The bottom plate of a pool robot comes off daily to empty the filter. One sliding latch at each end holds it; design that latch. Staff work it with a wet finger from below, no tools.

Datum: the plate's underside is z = 0, and x points outward from the centre of a fixed boss. The boss is 8 mm across and hangs 4.1 mm down. A spring washer and a flat washer, both 16 mm, are screwed to its end and press lightly on the latch. Two guide ribs leave 26.6 mm between them.

The hull's wall runs from x = 30.7 to x = 34. Its slot is 20 mm wide and reaches from z = -4 to z = 0.5. Lifted full of water, each end of the plate weighs on its latch with 55 N. The latch must stop by itself both open and shut, and stay within 10 mm below the plate. 8,000 a year, in chlorinated water.

A flat slider is enough: the load goes straight from plate to slot, so the tongue is sheared rather than bent. At 18 x 3.5 mm it carries 55 N with 0.9 MPa. Acetal slides without grease and does not rust.

The body is 26 mm wide, with 0.3 mm to each guide rib. A slot of 8.2 mm width rides on the boss and gives 7 mm of travel; its two ends are the stops. Shut, the tongue reaches x = 35.5, right through the wall. Open, it ends at x = 28.5, about 2 mm clear of it.

The 3.5 mm thickness leaves 0.5 mm above and below in the wall's slot, so it slides home even when the mouldings vary. The tongue's lower front edge is chamfered by 1 mm to lead it in.

Three ribs, 3 mm high, give the finger a hold. The mould parts at the sliding face and needs no slides.

The model, in FreeCAD:

```python
"""Latch. The origin is the base plate's boss, with the latch shut."""

import math
import FreeCAD as App
import Part
from FreeCAD import Vector

DRAFT = 1
CHASSIS_X = 175
LATCH_X, LATCH_SIZE, LATCH_TRAVEL, LATCH_TONGUE, LATCH_BOSS_D = 141, (56, 26, 3.5), 7, 18, 8


def tan(degrees):
    return math.tan(math.radians(degrees))


def rounded_wire(corners, z):
    """A closed wire at height z through (x, y, radius) corners; radius 0 is sharp."""
    parts = []
    for i, (x, y, r) in enumerate(corners):
        p = Vector(x, y, z)
        before, after = corners[i - 1], corners[(i + 1) % len(corners)]
        u = (Vector(before[0], before[1], z) - p).normalize()
        v = (Vector(after[0], after[1], z) - p).normalize()
        middle = p + (u + v) * (r * (1 - math.sqrt(0.5)))
        parts.append((p + u * r, middle, p + v * r, r))
    edges = []
    for i, (start, middle, end, r) in enumerate(parts):
        if r > 0:
            edges.append(Part.Arc(start, middle, end).toShape())
        edges.append(Part.LineSegment(end, parts[(i + 1) % len(parts)][0]).toShape())
    return Part.Wire(edges)


def outline(inset, z):
    """The latch's plate and tongue, drawn in by inset."""
    back, shoulder, front = tip - length + inset, tip - 12 - inset, tip - inset
    side, tongue = width / 2 - inset, LATCH_TONGUE / 2 - inset
    return rounded_wire([
        (back, -side, 3 - inset),
        (shoulder, -side, 3 - inset),
        (shoulder, -tongue, 0),
        (front, -tongue, 2 - inset),
        (front, tongue, 2 - inset),
        (shoulder, tongue, 0),
        (shoulder, side, 3 - inset),
        (back, side, 3 - inset),
    ], z)


def slot(r, z):
    """The boss's slot, from the origin to the end of the travel."""
    return Part.Wire([
        Part.LineSegment(Vector(0, -r, z), Vector(LATCH_TRAVEL, -r, z)).toShape(),
        Part.Arc(Vector(LATCH_TRAVEL, -r, z), Vector(LATCH_TRAVEL + r, 0, z), Vector(LATCH_TRAVEL, r, z)).toShape(),
        Part.LineSegment(Vector(LATCH_TRAVEL, r, z), Vector(0, r, z)).toShape(),
        Part.Arc(Vector(0, r, z), Vector(-r, 0, z), Vector(0, -r, z)).toShape(),
    ])


def rib(length, width, height, draft):
    """A drafted rib at the origin; a negative height hangs down."""
    less = abs(height) * tan(draft)
    block = Part.makeWedge(
        -length / 2, 0, -width / 2, -width / 2 + less, -length / 2 + less,
        length / 2, abs(height), width / 2, width / 2 - less, length / 2 - less,
    )
    block.rotate(Vector(0, 0, 0), Vector(1, 0, 0), 90 if height > 0 else -90)
    return block


length, width, thick = LATCH_SIZE
tip = CHASSIS_X + 1.5 - LATCH_X
less = thick * tan(DRAFT)

latch = Part.makeLoft([outline(0, 0), outline(less, -thick)], True, True)
# The tip's lower edge; the chamfer runs on round the tongue's corners and along its sides
tip_edges = [
    e for e in latch.Edges
    if e.CenterOfMass.x > tip - less - 0.01 and e.CenterOfMass.z < -thick + 0.01
]
latch = latch.makeChamfer(1, tip_edges)

slot_r = (LATCH_BOSS_D + 0.2) / 2
latch = latch.cut(Part.makeLoft([slot(slot_r, 0), slot(slot_r + less, -thick)], True, True))

ribs = [
    rib(1.8, width - 6, -3, draft=5).translated(Vector(tip - length + 3 + 4 * k, 0, -thick))
    for k in range(3)
]
latch = latch.fuse(ribs).removeSplitter()

result = latch
Part.show(result)
```
